We need the structural tray of a cardboard cryobox base, 200,000 a year. Datum: centre of its underside.

- **Inside:** a loose divider grid, 123.5 mm square, its strips' ends rounded 1.5 mm at the foot, needs at least 0.5 mm a side. Its crossings lie every 15.5 mm from the centre, both ways. Beside them, the strips that run one way have openings 2.5 mm high at the foot. Vials with a flat 12.4 mm foot, up to 49 mm tall, stand on the floor.
- **Outside:** corner tape and a paper skin add up to 0.29 mm a side. A lid 130.2 mm square inside then needs at least 1 mm a side. The skin also covers the underside, with four 6 mm holes at ±31 mm both ways.
- **Top:** the skin adds 0.12 mm to the rim, where the lid lands, and turns in to add as much to the inside of each wall for 10 mm down. Keep 0.5 mm over the tallest vial, and the landing no higher than 51 mm.
- **Corners:** the tape bends round them at 0.33 mm inside radius.

Loads are 17 N down on the rim and 2.6 N of vials on the floor. It works down to -196 °C, and liquid nitrogen must drain out.

One blank of 1.0 mm brown recycled board, cut and scored on a steel-rule die, gives the floor and four walls without a joint at the bottom. Folded, it is 127.4 mm square outside and 125.4 mm inside, so the grid has 0.96 mm a side, and 0.84 mm as it passes the turned-in skin. At 50.7 mm high, it leaves 0.8 mm over the tallest vial.

Each fold has ten 9 mm through-cuts with 3 mm lands, and a 2 mm outside radius. If the lands alone take the walls' 1.5 mm offset, they see (17 / 4 × 1.5) / (33.4 / 6) = 1.1 N/mm², which is low for board.

Two walls reach 0.6 mm across the ends of the others, so the corners bear when those two are gripped. They stop there because the tape starts to bend at 0.67 mm.

Four 6 mm drain holes sit at ±31 mm, under grid crossings. Each serves four cells, and no vial foot can drop in. The other cells drain to them through the openings at the grid's foot and round its strips' ends.

CAD program (CadQuery, mm):

```python
"""Base core."""

from math import sqrt
import cadquery as cq

BOX_HEIGHT = 52
BASE_SIZE = 128
BOARD = 1.0  # brown recycled board
STRIP = 0.5  # white divider board
PAPER = 0.1  # wrap
TAPE = 0.07
GLUE = 0.02  # film over a lap, over the rim and under a turn-in
SEAM = 0.04  # between two cut edges that meet
LAP_INSET = PAPER + GLUE  # a lap lies under the covering wing
STAY_INSET = LAP_INSET + PAPER
CORE_FOLD = 2 * BOARD  # outside radius of a fold over the plunger
SCORES, SCORE_CUT, SCORE_PITCH = 10, 9, 12
CORE_INSET = STAY_INSET + TAPE
CORE_DROP = 2 * PAPER + GLUE  # the wrap passes under the panel and over the rim
BUTT = 0.6  # the side walls reach so far across the ends of the other two
CELL = 15
PITCH = CELL + STRIP
VENT_D, VENT_SPAN = 6, 4 * PITCH  # four floor vents, under crossings of the grid
FLOOR = PAPER + BOARD
BASE_HEIGHT = BOX_HEIGHT - FLOOR  # the lid's board lands on the base rim
UPRIGHT = (True, True, False)


def core(size, height):
    """Board tray for a wrapped size and height: a panel, four scored folds that meet in mitres, and four butted walls."""
    inside, wall = size / 2 - CORE_INSET - BOARD, height - CORE_DROP
    bend = CORE_FOLD - BOARD
    panel = inside - bend

    # the folds lie round the plunger's edges
    seams = (
        cq.Workplane("XY")
        .polarArray(inside * sqrt(2), 45, 360, 4)
        .box(2 * bend * sqrt(2), SEAM, wall, centered=UPRIGHT)
    )
    plunger = (
        cq.Workplane("XY", origin=(0, 0, BOARD))
        .box(2 * inside, 2 * inside, wall, centered=UPRIGHT)
        .faces("<Z")
        .edges()
        .fillet(bend)
        .cut(seams)
    )

    tray = cq.Workplane("XY").box(2 * panel, 2 * panel, BOARD, centered=UPRIGHT)
    for face in plunger.faces("%CYLINDER").vals():
        tray = tray.union(cq.Workplane(obj=face.thicken(BOARD)))

    rim = cq.Workplane("XY", origin=(0, 0, CORE_FOLD))
    side_walls = (
        rim.rarray(2 * inside + BOARD, 1, 2, 1)
        .rect(BOARD, 2 * (inside + BUTT))
        .extrude(wall - CORE_FOLD)
    )
    end_walls = (
        rim.rarray(1, 2 * inside + BOARD, 1, 2)
        .rect(2 * (inside - SEAM), BOARD)
        .extrude(wall - CORE_FOLD)
    )
    tray = tray.union(side_walls).union(end_walls)

    scores = (
        cq.Workplane(cq.Plane((panel, 0, CORE_FOLD), (1, 0, -1), (1, 0, 1)))
        .rarray(1, SCORE_PITCH, 1, SCORES)
        .box(3 * CORE_FOLD, SCORE_CUT, SEAM)
    )
    for angle in (0, 90, 180, 270):
        tray = tray.cut(scores.rotate((0, 0, 0), (0, 0, 1), angle))
    return tray


tray = core(BASE_SIZE, BASE_HEIGHT)

vents = (
    cq.Workplane("XY")
    .rarray(VENT_SPAN, VENT_SPAN, 2, 2)
    .circle(VENT_D / 2)
    .extrude(BOARD)
)

result = tray.cut(vents)
```
